In a closed plastic camera module on a phone gimbal, a processor gives off 0.4 W. A part is needed to take this heat to the module's side wall and spread it there. Datum: z 0 on the wall's inner face, x and y from the centre of the drum under the module.

- Processor: 7 x 7 mm, facing back at x 17.75, centred at y 19.4 and 5.85 mm from the wall. A sticky thermal pad, 7 x 7 x 0.5 mm, lies on it.
- Free wall: x from -12.7, y up to 34.4, with a corner of 4.7 mm radius.
- Keep clear of the connector's seat (x ±9, up to y 23.4), the connector itself (x ±7.5, up to y 24.4), the arched floor (21.5 mm radius) and a rib at x 17.45, from y 20.5 up.
- It slides in along z together with the circuit board.
- Temperature drop along the part: under 10 K.
- 50,000 a year.

Pure aluminium, 1050-H14, conducts well, bends without cracking and is cheap to stamp. A strip of 0.8 mm goes through one progressive tool: pilot hole, outline, one bend, part off. Tumbling takes off the burrs.

The plate covers about 240 mm² of wall and is held by double-sided tape. Its upper part runs from x -10 to 14.8. A neck 4.8 mm wide goes down between the connector's seat and the rib, and its lower edge slants to clear the arched floor.

From the neck a tab 6 mm wide turns away from the wall, with an inner bend radius of one thickness. Its flat face lies at x 17.25, just on the 0.5 mm pad, and it reaches 9.6 mm from the wall, past the processor's far edge at 9.35.

Some 10 mm of the 6 x 0.8 mm tab carries the heat. At about 220 W/mK, 0.4 W drops about 4 K there, which leaves room for the neck within the 10 K.

The model, in CadQuery:

```python
"""Heat spreader. Its tab takes the lamp board's heat from the processor, and its plate is taped to the housing's side wall at z = 0."""

import cadquery as cq

LAMP_X = 18.7
CHIP_Y = 19.4
CHIP_T = 0.95
GAP_PAD = 0.5
SPREADER_T, SPREADER_X, SPREADER_Y, SPREADER_R, SPREADER_HOLE = 0.8, (-10, 14.8), (25, 33.6), 2.5, (0, 29.3)
TAB_X, TAB_Y, TAB_H = LAMP_X - CHIP_T - GAP_PAD, (CHIP_Y - 3, CHIP_Y + 3), 9.6  # the spreader's tab on that pad
SPREADER_NECK = [(10, SPREADER_Y[0]), (10, 20.5), (SPREADER_X[1], TAB_Y[0])]  # it passes the connector's seat and the drum


(back, front), (low, top), t = SPREADER_X, SPREADER_Y, SPREADER_T
plate = (
    cq.Workplane("XY")
    .polyline([(back, top), (back, low), *SPREADER_NECK, (front, top)])
    .close()
    .extrude(-t)
    .edges("|Z and <X and >Y")
    .fillet(SPREADER_R)
    .edges("|Z")
    .filter(lambda e: abs(e.Center().x - SPREADER_NECK[0][0]) < 0.01)
    .fillet(t)
    .faces(">Z")
    .workplane(origin=(0, 0, 0))
    .pushPoints([SPREADER_HOLE])
    .hole(2)
)
tab = (
    cq.Workplane("XZ", origin=(0, TAB_Y[1], 0))
    .polyline([(front, 0), (front, -t), (TAB_X - t, -t), (TAB_X - t, -TAB_H), (TAB_X, -TAB_H), (TAB_X, 0)])
    .close()
    .extrude(TAB_Y[1] - TAB_Y[0])
    .edges("|Y and >X and >Z")
    .fillet(2 * t)
    .edges(cq.selectors.NearestToPointSelector((TAB_X - t, CHIP_Y, -t)))
    .fillet(t)
)

result = plate.union(tab)
```
